- The upper eye of a small spring damper needs an anchor on the flat side of a robot's frame, at all four corners. One part should serve left and right.
- Datum: the frame's outer face, at the height of the eye's centre and in the eye's mid-plane.
- The eye's centre is 17 mm out. The eye is 9.5 mm wide and turns on a shoulder screw, 6 × 10 mm, with 9.5 mm of M5 thread.
- The frame has two 4.5 mm holes at the eye's height, 11 and 23 mm to one side.
- The damper's body, 15.4 mm across, begins 9 mm below the eye's centre and swings up to 1.5° toward the frame.
- Load: 300 N up or down at the eye.
- Soil, dew and shaking. Four a year.

Left and right differ only by a half turn that puts top at bottom, so the block is symmetrical about the eye's height. It is milled from 6061-T6 bar: 24 mm out, 24 long and 14 high.

The damper's body sets the height. It reaches sideways past the block's face and begins 9 mm below the eye. A half height of 7 mm leaves nearly 2 mm when it swings.

The face stands 5 mm from the eye's mid-plane, so the 10 mm shoulder seats on it with the eye free. The M5 thread is 13 mm deep, with 4.5 mm of metal above, below and outside.

Two M4 threads, 12 mm deep, take screws from inside the frame and stop 2.5 mm short of the M5 hole. At 300 N the block tips on its edge with 5.1 N m, and each screw is pulled with 5,100 / 7 / 2 = 365 N, well under its preload. The eye also lies 17 mm to one side of the screws' middle, so the load twists the block on the frame with another 5.1 N m, and the nearer screw must hold 5,100 / 12 + 300 / 2 = 575 N by friction. An M4 screw of class 8.8, tightened to 3 N m, clamps with about 3,700 N; less the pull, and at a friction of 0.2, that holds about 670 N. The far corner is rounded at 10 mm.

CAD program (build123d, mm):

```python
"""Damper block.

x = 0 is the robot's middle and x points outward: the brief's datum lies at x = 83 (FRAME_OUT), y = 0, z = 0.
"""

from build123d import *

PLATE = 3
SHOULDER_L = 10  # ISO 7379
FRAME_X = 80
FRAME_OUT = FRAME_X + PLATE
DAMPER_X = 100
DAMPER_BLOCK_Y = (-11, -23)


def at_x(x):
    """Sketch plane across x; its coordinates are y and z."""
    return Plane.YZ.offset(x)


def at_y(y):
    """Sketch plane across y; its coordinates are x and z, and it faces -y."""
    return Plane.XZ.offset(-y)


def at_z(z):
    return Plane.XY.offset(z)


def grid(us, vs):
    return [(u, v) for u in us for v in vs]


def bosses(plane, points, diameter, amount, mode=Mode.ADD):
    with BuildSketch(plane) as circles:
        with Locations(*points):
            Circle(diameter / 2)
    extrude(circles.sketch, amount, dir=plane.z_dir, mode=mode)


def holes(plane, points, diameter, amount):
    bosses(plane, points, diameter, amount, Mode.SUBTRACT)


def outline_of(plane, corners):
    """A polygon; a third number at a corner is its radius."""
    with BuildSketch(plane) as outline:
        with BuildLine():
            Polyline([corner[:2] for corner in corners], close=True)
        make_face()
        for u, v, radius in (corner for corner in corners if len(corner) == 3):
            fillet(outline.vertices().sort_by_distance((u, v, 0))[0], radius)
    return outline.sketch


def profile(plane, corners, amount, mode=Mode.ADD):
    extrude(outline_of(plane, corners), amount, dir=plane.z_dir, mode=mode)


with BuildPart() as damper_block:
    profile(at_z(-7), [(FRAME_OUT, -SHOULDER_L / 2), (DAMPER_X + 7, -SHOULDER_L / 2), (DAMPER_X + 7, -29, 10), (FRAME_OUT, -29)], 14)
    holes(at_x(FRAME_OUT), grid(DAMPER_BLOCK_Y, [0]), 4, 12)
    holes(at_y(-SHOULDER_L / 2), [(DAMPER_X, 0)], 5, 13)

result = damper_block.part
```
